Thirty-six balls in a slow robot bearing need to be kept evenly spaced. Please design the part that does it: two per reducer, 6,000 a year.

Heights start at the outer ring's thick face. The balls are 12 mm, on a 165 mm circle at height 8.5. The outer ring has a flat rib at 1.8 and opens to about 177 mm above the balls; its end is at 20. The inner race has a 152.4 mm land at the low end and a 171 mm collar from height 16.2. Balls touch the races on a 40 degree line, outwards at the low side and inwards at the high side.

The balls are dropped in one by one after the cage is in place. The cage turns at about 7 rpm in mineral grease at up to 60 °C, and carries no load but the balls' push.

Speed and load are low, so a moulded cage is enough. PA6-GF30 stands the grease and the heat, and 6,000 a year can carry a mould.

The free space between the races slants from the inner land to the outer ring's bore, and the cage follows it. A small rim of 153.2 to 157.6 mm sits at the foot and a large one of 172 to 176.4 mm at the top, joined by slanted bars. The small rim lies wholly inside the large one. Both mould halves can therefore meet in the windows and pull straight apart, without slides. Over the small rim the upper half shapes the windows' walls, and walls that close upwards like the rest would trap it by 0.04 mm a side. There each window widens upwards instead, from 12.46 mm at height 3.6 to 12.7 mm at height 6. That is 3 degrees a side, and the face where the halves slide past each other has the same slope. The bars keep 0.9 mm at their thinnest, just over the small rim. The rims have a draft of 0.1 mm.

Elsewhere the windows narrow upwards from 12.5 to 12.1 mm. At ball height they are about 12.3 mm wide, which leaves bars of some 2.1 mm. Balls drop in aslant between the rims. Clearances to the races are about 0.4 mm or more, and 0.3 mm over the rib. The large rim has 36 shallow notches.

CAD program (CadQuery, mm):

```python
"""Ball cage."""

import cadquery as cq
import math

BALL_D = 12
BALLS = 36
BALL_CIRCLE = 165
CAGE_RIM_D = (172, 176.4)
CAGE_RIM_Z = (13.6, 19.7)
CAGE_FOOT_D = (153.2, 157.6)
CAGE_FOOT_Z = (2.1, 3.6)
CAGE_KNEE_Z = 10.3
CAGE_DRAFT = 0.1
CAGE_WINDOW = (12.5, 12.1)  # wide at the foot and at the rim
CAGE_FOOT_WINDOW = 12.3  # over the foot the windows widen upwards, from this width at its underside, to free the upper mould half
CAGE_FOOT_DRAFT = 3  # degrees, also where the mould halves slide past each other
CAGE_NOTCH_W = 3.5
CAGE_NOTCH_DEPTH = 1.2


def section(points):
    """Half a turned piece, ready to revolve about z."""
    return cq.Workplane("XZ").polyline(points).close()


(foot_in, foot_out), (rim_in, rim_out) = ([d / 2 for d in pair] for pair in (CAGE_FOOT_D, CAGE_RIM_D))
(z0, z1), (z2, z3) = CAGE_FOOT_Z, CAGE_RIM_Z

widening = BALL_D * math.tan(math.radians(CAGE_FOOT_DRAFT))
window = (
    cq.Workplane("YZ")
    .polyline([(-CAGE_WINDOW[0] / 2, z0), (CAGE_WINDOW[0] / 2, z0), (CAGE_WINDOW[1] / 2, z2), (-CAGE_WINDOW[1] / 2, z2)])
    .close()
    .extrude(BALL_D, both=True)
    .union(
        cq.Workplane("XY", origin=(foot_out - BALL_CIRCLE / 2 - BALL_D / 4, 0, z0))
        .rect(BALL_D / 2, CAGE_FOOT_WINDOW)
        .workplane(offset=BALL_D / 2)
        .rect(BALL_D / 2 + widening, CAGE_FOOT_WINDOW + widening)
        .loft(ruled=True)  # over the foot
    )
)
windows = (
    cq.Workplane("XY")
    .polarArray(BALL_CIRCLE / 2, 0, 360, BALLS)
    .eachpoint(lambda loc: window.val().moved(loc))
)

notch_top = CAGE_NOTCH_W / 2
notch_bottom = notch_top - CAGE_NOTCH_DEPTH / math.tan(math.radians(80))
notch = (
    cq.Workplane("YZ", origin=(rim_in, 0, 0))
    .polyline([
        (-notch_top, z3),
        (-notch_bottom, z3 - CAGE_NOTCH_DEPTH),
        (notch_bottom, z3 - CAGE_NOTCH_DEPTH),
        (notch_top, z3),
    ])
    .close()
    .extrude(2 * (rim_out - rim_in), both=True)
)
notches = cq.Workplane("XY").newObject(
    [notch.val().rotate((0, 0, 0), (0, 0, 1), (i + 0.5) * 360 / BALLS) for i in range(BALLS)]
)

bars = section(
    [(foot_in, z1), (foot_out - CAGE_DRAFT, z0), (rim_out - CAGE_DRAFT, CAGE_KNEE_Z), (rim_out, z2), (rim_in, z2)]
).revolve(360, (0, 0), (0, 1))
foot = section(
    [(foot_in + CAGE_DRAFT, z0), (foot_out - CAGE_DRAFT, z0), (foot_out, z1), (foot_in, z1)]
).revolve(360, (0, 0), (0, 1))
rim = section(
    [(rim_in, z2), (rim_out, z2), (rim_out - CAGE_DRAFT, z3), (rim_in + CAGE_DRAFT, z3)]
).revolve(360, (0, 0), (0, 1))

result = bars.cut(windows).union(foot).union(rim).cut(notches)
```
